A robotic mower charges through two steel plates on its tail. This part carries them and closes the opening behind them. Heights are above ground, x from the centreline, depth rearward from the faces of four screw bosses.

- Bosses: x ±51.5, heights 100 and 140, for 3.5 mm screws.
- Sealing collar on the body: 92 wide, from height 80 to 157, corners 6, its face 2 mm ahead of the bosses. A 3 mm foam ring lies between.
- Plates: 78 × 18 × 1.5 mm, centred at heights 111 and 146, backs at depth 33. Each has two M4 studs at x ±25, 14 mm long, with O-rings 4 × 1.5. Nuts and ring terminals go on inside.
- Membrane vent M10 at height 92 on the centreline, with an O-ring 10 × 1.
- 29.4 V, 3 A; the dock's sprung contacts press on the plates at every docking.
- Rain, sun, wet grass. 3,000 a year.

The plates must be insulated from each other, and their nuts must stay tight under contact pressure. Glass-filled PA6 does both, and moulding gives all the openings in one shot.

The part is a box with 3 mm walls, open toward the body and drawn along its depth with 2° of draft. Its rim lies level with the screw bosses, so the foam is squeezed from 3 to 2 mm whatever the screws' torque. Four ears, 3 mm thick, take the screws outside the seal. The 30 mm deep room holds studs, nuts and terminals.

The O-rings sit in recesses in the outer face: 8 mm across and 1.1 deep at the studs, which squeezes the 1.5 mm cord by 27%, and 12.6 across and 0.75 deep at the vent. Stud holes are 4.5 mm, the vent's is 10.3 mm. Six ribs run under the box and up its face, ending 2 mm below the lower plate.

The part in build123d (millimetres):

```python
"""Contact block. x runs from the centreline and z up from the ground; the screw bosses' faces lie at y = -150, and depth runs toward -y."""

import math
from build123d import *

def pairs(*places):
    """Each place on the right, then on the left."""
    return [(side * x, *rest) for x, *rest in places for side in (1, -1)]


def rect(x0, x1, y0, y1, r=0):
    x0, x1 = sorted((x0, x1))
    return [(x0, y0, r), (x1, y0, r), (x1, y1, r), (x0, y1, r)]


WALL = 3
CLEAR_D = {2.2: 2.6, 2.5: 2.9, 2.9: 3.3, 3: 3.4, 3.5: 4, 4: 4.5, 4.2: 4.7, 5: 5.5, 6: 6.6}
BLOCK_PLAN, BLOCK_Y, BLOCK_FACE = rect(-46, 46, 80, 157, 6), -150, -183  # (x, z)
BLOCK_SCREWS = pairs((51.5, 100), (51.5, 140))
PLATE, PLATE_Z, STUD_X = (78, 18, 1.5), (111, 146), 25
VENT_Z, VENT_D = 92, 10
STUD_SEAL = (8, 1.1)
VENT_SEAL = (12.6, 0.75)
ALONG_Y = Location(Plane.XZ)  # a sketch's x, y, z lie along x, z, -y
CUT = Mode.SUBTRACT


def outline(corners, inset=0, z=0):
    """A closed line through the corners, each rounded to its radius, moved in by inset."""
    points = [Vector(c[0], c[1], z) for c in corners]
    hand = math.copysign(1, sum(p.cross(q).Z for p, q in zip(points, points[1:] + points[:1])))
    bends = []
    for k, p in enumerate(points):
        a, b = (p - points[k - 1]).normalized(), (points[(k + 1) % len(points)] - p).normalized()
        turn = math.atan2(a.cross(b).Z, a.dot(b))
        corner = p + Vector(-a.Y - b.Y, a.X + b.X) * (hand * inset / (1 + a.dot(b)))
        r = corners[k][2] if len(corners[k]) > 2 else 0
        reach = r and max(r - inset * math.copysign(1, turn * hand), 0.4) * math.tan(abs(turn) / 2)
        bends.append((corner - a * reach, a, corner + b * reach))
    edges = []
    for (start, way, end), following in zip(bends, bends[1:] + bends[:1]):
        if (end - start).length > 1e-6:
            edges.append(Edge.make_tangent_arc(start, way, end))
        edges.append(Edge.make_line(end, following[0]))
    return Wire(edges)


def prism(corners, z0, z1, draft=0, inset=0):
    """The outline extruded from z0 to z1; its sides lean in by the draft on the way."""
    if not draft:
        return Solid.extrude(Face(outline(corners, inset, z0)), (0, 0, z1 - z0))
    lean = abs(z1 - z0) * math.tan(math.radians(draft))
    return Solid.make_loft([outline(corners, inset, z0), outline(corners, inset + lean, z1)], ruled=True)


def post(x, y, d, z0, z1, draft=0):
    """A round boss or core pin, d across at z0, that narrows by the draft toward z1."""
    base, h = Plane((x, y, z0), x_dir=(1, 0, 0), z_dir=(0, 0, z1 - z0)), abs(z1 - z0)
    return Solid.make_cone(d / 2, d / 2 - h * math.tan(math.radians(draft)), h, base) if draft else Solid.make_cylinder(d / 2, h, base)


def rounded(solid, r, keep):
    """Rounds the edges that keep() picks."""
    solid = solid.solid()
    return solid.fillet(r, [e for e in solid.edges() if keep(e) and is_sharp(solid, e)])


def is_sharp(solid, edge):
    faces = [f for f in solid.faces() if any(edge.is_same(e) for e in f.edges())]
    return len(faces) == 2 and faces[0].normal_at(edge @ 0.5).dot(faces[1].normal_at(edge @ 0.5)) < 0.99


def block_form(inset=0):
    return rounded(ALONG_Y * prism(BLOCK_PLAN, -BLOCK_Y - bool(inset), -BLOCK_FACE - inset, 2, inset), 3.5 - inset * 0.9,
        lambda e: e.bounding_box().max.Y < BLOCK_FACE + 4)


with BuildPart() as block:
    add(block_form())
    add([ALONG_Y * prism(rect(math.copysign(44, x), x + math.copysign(4.3, x), z - 5, z + 5, 3), -BLOCK_Y, WALL - BLOCK_Y, 1) for x, z in BLOCK_SCREWS])
    # Ribs under it and up its face to the lower plate
    add([ALONG_Y * prism(rect(x - 1.2, x + 1.2, 71, PLATE_Z[0] - PLATE[1] / 2 - 2), -BLOCK_Y, 1 - BLOCK_FACE, 0.7) for (x,) in pairs((13,), (26,), (39,))])
    add(block_form(WALL), mode=CUT)
    holes = [(x, z, CLEAR_D[3.5]) for x, z in BLOCK_SCREWS] + [(x, z, CLEAR_D[4]) for z in PLATE_Z for (x,) in pairs((STUD_X,))] + [(0, VENT_Z, VENT_D + 0.3)]
    add([ALONG_Y * post(x, z, d, -BLOCK_Y, -BLOCK_FACE) for x, z, d in holes], mode=CUT)
    seats = [(x, z, *STUD_SEAL) for z in PLATE_Z for (x,) in pairs((STUD_X,))] + [(0, VENT_Z, *VENT_SEAL)]
    add([ALONG_Y * post(x, z, d, -BLOCK_FACE, -BLOCK_FACE - depth) for x, z, d, depth in seats], mode=CUT)

result = block.part
```
